The head of a small toy robot closes round its neck from front and back, and this is the back. It must let a child turn the head all the way round and hold it where it is left. The datum is the point where the head rests on the neck, on the joint plane: from there a 3.8 mm peg rises 1.4 mm and ends in a 4.8 mm flange 1 mm thick. The front half has 1.2 mm pins, 1.6 mm long, at x ±4.2 and height 5.6 mm; an antenna with a 4.9 mm base and a 1.8 mm peg sits on top at height 11.2 mm, and 3.8 mm ears with the same peg sit at x ±8.85 and height 4.8 mm. Yearly need: 100,000.

Closing the head round the neck traps the 4.8 mm flange, so nothing has to be forced over it. ABS is chosen because the two halves and the trim are bonded, and injection moulding gives the rounded shape at this volume.

The half is 17.8 mm wide, 11.2 mm high and 4.5 mm deep, with walls of 1.15 mm. On the neck's 1.4 mm peg that wall would leave 0.25 mm under the flange, measured on the peg's axis. At the joint plane it curves up 0.07 mm by the flange's side edges, 2.4 mm out, and leaves 0.18 mm there. Its inner face rises 0.2 mm over the 3.35 mm depth of the hollow, so at the flange's rear edge, 2.4 mm in, the play is 0.11 mm.

The neck's half hole is 0.12 mm over the peg, with flats that bite 0.09 mm and give the friction. The holding force is to be tested.

The half holes for antenna and ears also lie on the joint plane, so the part needs no slides. Flat lands round them let the trim sit square on the curved head. Two bosses with 1.26 mm holes take the front half's pins.

The part in FreeCAD (millimetres):

```python
"""Head back."""

import math
import FreeCAD as App
import Part
from FreeCAD import Vector

DRAFT = 1
CRUSH, RIB_GAP = 0.09, 0.12  # crush ribs bite this much, and the bore between them is this much over
NECK_PEG_D = 3.8
HEAD_W, HEAD_H, HEAD_D, HEAD_R, HEAD_CROWN = 17.8, 11.2, 9, 3.2, 0.7
EAR_D = 3.8
EAR_UP = 4.8
ANTENNA_D = 4.9
TRIM_PEG_D = 1.8
EAR_X = HEAD_W / 2 - 0.05
HEAD_WALL = 1.15
PIN_D, DOWEL_BOSS_D = 1.2, 3.3
HEAD_PINS = [(-4.2, 5.6), (4.2, 5.6)]

UPRIGHT = App.Rotation(Vector(1, 0, 0), -90)  # z to y
SIDEWAYS = App.Rotation(Vector(0, 1, 0), 90)  # z to x


def tan(degrees):
    return math.tan(math.radians(degrees))


def post(x, y, d, z0, z1, draft=DRAFT):
    """A round post or core pin, d across at z0, that narrows toward z1."""
    length = abs(z1 - z0)
    way = Vector(0, 0, math.copysign(1, z1 - z0))
    return Part.makeCone(d / 2, d / 2 - length * tan(draft), length, Vector(x, y, z0), way)


def crush_ribs(d, z0, z1, bite=CRUSH, angles=(45, 135, 225, 315)):
    """Flats in a bore that bite on a pin d across."""
    r = (d - bite) / 2
    flat = Part.makeBox(0.2, d / 2, z1 - z0, Vector(r, -d / 4, z0))
    return [flat.rotated(Vector(0, 0, 0), Vector(0, 0, 1), a) for a in angles]


def friction_bore(d, z0, z1):
    bore = Part.makeCylinder((d + RIB_GAP) / 2, z1 - z0, Vector(0, 0, z0))
    return bore.cut(crush_ribs(d, z0 - 1, z1))


def dowels(places, depth):
    """Bosses that stand on the inside of a half and reach the joint, with holes"""
    bosses = []
    for x, y in places:
        boss = post(x, y, DOWEL_BOSS_D, depth, 0)
        bosses.append(boss.cut(post(x, y, PIN_D + 0.06, 0, depth - 0.1, 0.6)))
    return bosses


def cushion(w, h, r, crown, taper=0):
    """A rounded outline with a crowned top and a lightly crowned bottom, narrower at the top by the taper."""
    top, low = Vector(w / 2 - taper, h / 2 - crown, 0), Vector(w / 2, -h / 2 + crown / 2, 0)
    side = (top - low).normalize()
    out = Vector(side.y, -side.x, 0)

    def corner(end, apex):
        """Start, middle and end of the rounding from the side to the crown."""
        sag = abs(apex - end.y)
        crown_r = (end.x**2 + sag**2) / (2 * sag)
        crown_centre = Vector(0, apex - math.copysign(crown_r, apex), 0)
        # The rounding's centre is r inside both the side and the crown
        start = end - out * r - crown_centre
        b = start.dot(side)
        root = math.sqrt(b**2 - start.dot(start) + (crown_r - r) ** 2)
        reach = start + side * (math.copysign(root, apex) - b)
        centre = crown_centre + reach
        toward = reach * (1 / reach.Length)
        between = (toward + out).normalize()
        return centre + out * r, centre + between * r, centre + toward * r

    def left(p):
        return Vector(-p.x, p.y, 0)

    t1, t2, t3 = corner(top, h / 2)
    b1, b2, b3 = corner(low, -h / 2)
    curves = [
        Part.LineSegment(b1, t1),
        Part.Arc(t1, t2, t3),
        Part.Arc(t3, Vector(0, h / 2, 0), left(t3)),
        Part.Arc(left(t3), left(t2), left(t1)),
        Part.LineSegment(left(t1), left(b1)),
        Part.Arc(left(b1), left(b2), left(b3)),
        Part.Arc(left(b3), Vector(0, -h / 2, 0), b3),
        Part.Arc(b3, b2, b1),
    ]
    return Part.Wire([c.toShape() for c in curves])


def head_form(inset=0):
    height = HEAD_D / 2 - inset
    sections = []
    for z, less in ((0, 0), (height, 1)):
        outline = cushion(HEAD_W - 2 * inset - 1.1 * less, HEAD_H - 2 * inset - 0.4 * less, HEAD_R - inset, HEAD_CROWN * 2, 0.3)
        sections.append(outline.translated(Vector(0, HEAD_H / 2, z)))
    form = Part.makeLoft(sections, True, True)
    rim = [e for e in form.Edges if abs(e.CenterOfMass.z - height) < 1e-4]
    return form.makeFillet(1.5 - inset, rim)


def head_seats():
    """Half holes for the neck, the antenna and the ears."""
    neck = friction_bore(NECK_PEG_D, -1, 2)
    neck.Placement = App.Placement(Vector(0, 0, 0), UPRIGHT)
    antenna = Part.makeCylinder((TRIM_PEG_D + 0.06) / 2, 3)
    antenna.Placement = App.Placement(Vector(0, HEAD_H - 2, 0), UPRIGHT)
    ears = Part.makeCylinder((TRIM_PEG_D + 0.06) / 2, HEAD_W + 2)
    ears.Placement = App.Placement(Vector(-HEAD_W / 2 - 1, EAR_UP, 0), SIDEWAYS)
    return [neck, antenna, ears]


def head_half():
    """Lies on its joint face: x across, y up from the neck, z outward."""
    # Flat lands for the antenna and the ears
    antenna = Part.makeCylinder(ANTENNA_D / 2, 1, Vector(0, 0, 0), Vector(0, 0, 1), 180)
    antenna.Placement = App.Placement(Vector(0, HEAD_H - 1, 0), UPRIGHT * App.Rotation(Vector(0, 0, 1), 180))
    lands = [antenna]
    for x in (EAR_X - 1, -EAR_X):
        ear = Part.makeCylinder(EAR_D / 2 + 0.2, 1, Vector(0, 0, 0), Vector(0, 0, 1), 180)
        ear.Placement = App.Placement(Vector(x, EAR_UP, 0), SIDEWAYS * App.Rotation(Vector(0, 0, 1), 90))
        lands.append(ear)

    half = head_form().fuse(lands).removeSplitter()
    half = half.cut(head_form(HEAD_WALL))
    half = half.cut(head_seats())
    half = half.fuse(dowels(HEAD_PINS, HEAD_D / 2 - HEAD_WALL + 0.1))
    return half.removeSplitter()


result = head_half()
Part.show(result)
```
